This is the body of a robot mower's driven wheel, between a metal hub and a tyre of TPE, a thermoplastic rubber. Heights z run outward from its inner face. The hub has a 78 mm flange whose outer face is at z = 13, five M5 threads on a 62 mm circle, and a 26 mm spigot up to z = 22. The tyre is formed directly round the body, on a seat of 198 mm diameter and 39.5 mm width. A decorative cap closes the outside: its flange lies at z = 39.5, and its skirt, 189.6 mm across, has a 191 mm bead whose upper edge is at z = 34.85. The cap must hold by itself, yet come off from behind for access to the hub's screws. The wheel passes 12 N m, carries about 90 N and takes up to 80 N sideways on slopes, in wet grass. The yearly need is 20,000.

Torque goes in through five screws: 12 N m / 31 mm / 5 = 77 N each, which a plastic web clamped on the flange carries easily. I mould the body in PP-GF30, stiff and indifferent to water. The tyre's TPE must be a grade that bonds to PP, for the seat is smooth and nothing else holds the tyre.

A 4 mm web sits on the hub's flange at z = 13, with a 26.2 mm bore over the spigot. Sideways load bends this web, so ten ribs of 2.8 mm stand on each side and run out to the rim. The rim is about 3.3 mm thick and tapers by 0.4 mm for release.

Five barbs inside the rim reach in to 95.0 mm radius, 0.5 mm over the cap's bead, with their undersides at z = 34.9. A window through the web lies under each barb. Through it the mould's core forms the barb without a slide, and later a rod pushes the cap off.

The model, in CadQuery:

```python
"""Wheel."""

import math
import cadquery as cq

RIM_R = 99
WHEEL_WIDTH = 39.5
SPOKES = 5
WHEEL_WEB = 4
HUB_D = 26
HUB_FLANGE_D = 78
HUB_FLANGE_Z = (5, 13)
HUB_PCD = 62

RIM_TAPER, RIM_BORE, BARB_Z = 0.4, RIM_R - 3.3, 34.9


def oblong(width, length, at=(0, 0)):
    return [(at[0] + i * width / 2, at[1] + j * length / 2) for i, j in ((1, -1), (1, 1), (-1, 1), (-1, -1))]


def prism(corners, z0, z1, draft, radius=0.3):
    """A rectangle carried from z0 to z1, narrowing by the draft; its sharp corners run out to the radius at z1."""
    inset = abs(z1 - z0) * math.tan(math.radians(draft))
    points = [cq.Vector(*p) for p in corners]
    start = cq.Workplane("XY").polyline(corners).close().val()
    path = cq.Workplane("XY")
    for k, p in enumerate(points):
        m = (points[k - 1] - p).normalized()
        n = (points[(k + 1) % len(points)] - p).normalized()
        at = p + (m + n) * inset
        first, last = at + m * radius, at + n * radius
        middle = at + (m + n) * (radius * (1 - math.sqrt(0.5)))
        path = path.lineTo(first.x, first.y) if k else path.moveTo(first.x, first.y)
        path = path.threePointArc((middle.x, middle.y), (last.x, last.y))
    end = path.close().val()
    sections = [
        cq.Face.makeFromWires(wire).moved(cq.Location(cq.Vector(0, 0, z))).outerWire()
        for wire, z in ((start, z0), (end, z1))
    ]
    return cq.Solid.makeLoft(sections, True)


def turned(profile):
    """A solid of revolution about z from corners (r, z)."""
    return cq.Workplane("XZ").polyline(profile).close().revolve(360, (0, 0, 0), (0, 1, 0))


def rib(r0, r1, width, z0, z1, draft=0.6):
    """A rib along x from r0 to r1 that stands on z0."""
    return prism([(r0, -width / 2), (r1, -width / 2), (r1, width / 2), (r0, width / 2)], z0, z1, draft)


def barb_windows():
    """The core reaches through these to form the underside of each barb; a rod through them pushes the cap off."""
    window = prism(oblong(4.4, 10.4, (RIM_BORE - 1.7, 0)), 0, BARB_Z, 0.55)
    return [window.rotate(cq.Vector(0, 0, 0), cq.Vector(0, 0, 1), 360 * k / SPOKES) for k in range(SPOKES)]


web, bore = HUB_FLANGE_Z[1], RIM_BORE
wheel = turned([
    (RIM_R, 0),
    (RIM_R - RIM_TAPER, WHEEL_WIDTH),
    (bore + 0.05, WHEEL_WIDTH),
    (bore - 0.2, web + WHEEL_WEB),
    (HUB_D / 2 + 0.6, web + WHEEL_WEB),
    (HUB_D / 2 + 0.1, web + WHEEL_WEB - 0.5),
    (HUB_D / 2 + 0.1, web + 0.5),
    (HUB_D / 2 + 0.6, web),
    (bore - 0.2, web),
    (bore, 0),
])
# The web's corners with the rim
wheel = wheel.edges(cq.selectors.RadiusNthSelector(2)).fillet(0.6)

# Five barbs that hold the cap
barb = (
    cq.Workplane("XZ")
    .polyline([
        (bore + 1, BARB_Z),
        (bore - 0.7, BARB_Z),
        (bore - 0.7, BARB_Z + 1.5),
        (bore + 0.1, WHEEL_WIDTH - 0.3),
        (bore + 1, WHEEL_WIDTH - 0.3),
    ])
    .close()
    .extrude(4.5, both=True)
)
for k in range(SPOKES):
    wheel = wheel.union(barb.rotate((0, 0, 0), (0, 0, 1), 360 * k / SPOKES))
for window in barb_windows():
    wheel = wheel.cut(cq.Workplane(obj=window))

# Ribs on both sides of the web, and the hub's screws
draft = (web - 1) * math.tan(math.radians(1))
ring = turned([
    (HUB_FLANGE_D / 2 + 1, web),
    (HUB_FLANGE_D / 2 + 4, web),
    (HUB_FLANGE_D / 2 + 4 - draft, 1),
    (HUB_FLANGE_D / 2 + 1 + draft, 1),
])
wheel = wheel.union(ring)
lower = cq.Workplane(obj=rib(HUB_FLANGE_D / 2 + 3, bore + 1, 2.8, web + 1, 1.5))
upper = cq.Workplane(obj=rib(HUB_FLANGE_D / 2 + 1, bore + 1, 2.8, web + WHEEL_WEB - 1, 29))
for k in range(2 * SPOKES):
    angle = 18 + 180 * k / SPOKES
    wheel = wheel.union(lower.rotate((0, 0, 0), (0, 0, 1), angle))
    wheel = wheel.union(upper.rotate((0, 0, 0), (0, 0, 1), angle))
screws = (
    cq.Workplane("XY")
    .polarArray(HUB_PCD / 2, 0, 360, SPOKES)
    .circle(2.75)
    .extrude(WHEEL_WIDTH)
)
wheel = wheel.cut(screws)

result = wheel
```
